The dock's status light shows through a slot in its front wall. Design the piece that fills this slot and spreads the lamp's light over it.

Take the slot's centre on the outer surface as datum. The slot is 2 mm wide and 12 mm high, with 0.6 mm corner radii. The ABS wall is about 3.4 mm thick there, and both its faces slant by about 7 degrees across the slot's width, falling back toward the dock's nearer side. The lamp is a white LED with a face of 3 x 4 mm, centred behind the slot and 6.8 mm back from the outer surface. A 5 mm boss stands 11 mm to one side, inside.

The outside should be flush, and a finger pressing on it must not push it in. Splashes and household cleaners reach it. We need 300,000 a year.

The piece has to pass light, fill a 2 x 12 mm slot flush and stay put under a finger. I mould it in white polycarbonate, which lets light through and scatters it, so that a 4 mm high lamp lights 12 mm of slot.

A plug of 1.92 x 11.92 mm leaves 0.04 mm on each side, too little to show as a dark gap. Behind it a flange of 6 x 16 mm, 1.35 mm thick, overlaps the slot by 2 mm all round and gives room for glue, which takes the push of a finger.

The plug is 3.75 mm long in the middle, a little more than the wall. The inner face slants, so a flat flange touches it at one edge first, and the extra length lets the middle of the front still come flush. Glue fills the wedge. The outer face slants too. With a front square to the plug, one long edge would stand 0.11 mm proud and the other would lie 0.11 mm deep, so the front slopes with the wall, by 0.22 mm across the 1.92 mm. Upside down, the piece would stand 0.22 mm proud at one edge, so a notch in the flange shows which end goes up. It is 2 mm wide and 1 mm deep, and leaves 1 mm of overlap there. The whole is 5.2 mm deep and stays about 1.7 mm clear of the lamp. Plug and flange draw straight out of a two-part mould.

The model, in CadQuery:

```python
"""Light guide, drawn where it sits in the dock: x from the middle of the dock's width, y from its back, z up from the floor.

The slot's centre on the outer surface is at (-134.5, -229.8, 484), and the outside faces -y.
"""

from math import radians, sqrt, tan
import cadquery as cq

DRAFT = 0.5
HALF = 171
DOCK_WALL = 3.5
FRONT = 238
BOW = 12
FLUTE_DEPTH = 0.66
SLANT = 6.6  # degrees, of the outer surface across the slot
LIGHT = (-134.5, 484, 2, 12)
LEAN = tan(radians(DRAFT))

BOW_R = (HALF - (FRONT - BOW) * LEAN) ** 2 / (2 * BOW) + BOW / 2


def bow_y(x):
    return BOW_R - FRONT - sqrt(BOW_R ** 2 - x ** 2)


LIGHT_SEAT = -bow_y(LIGHT[0]) - FLUTE_DEPTH - DOCK_WALL - 0.25


def make_light_guide():
    x, z, w, h = LIGHT
    front, rise = -bow_y(x) - FLUTE_DEPTH, w * tan(radians(SLANT))
    seat = cq.Workplane("XZ", origin=(x, -LIGHT_SEAT, z))
    back = seat.workplane(offset=-1.35)

    notch = back.center(0, h / 2 + 2).rect(2, 2).extrude(1.35)  # this end goes up
    flange = back.rect(w + 4, h + 4).extrude(1.35).edges("|Y").fillet(1).cut(notch)
    guide = seat.rect(w - 0.08, h - 0.08).extrude(front + 1 - LIGHT_SEAT).edges("|Y").fillet(0.56)

    # the front slopes with the wall, and falls back toward the dock's nearer side
    beyond = (
        cq.Workplane("XY", origin=(0, 0, z - h))
        .polyline([(x - w, rise - front), (x + w, -rise - front), (x + w, -front - 2), (x - w, -front - 2)])
        .close()
        .extrude(2 * h)
    )
    return flange.union(guide).cut(beyond)


result = make_light_guide()
```
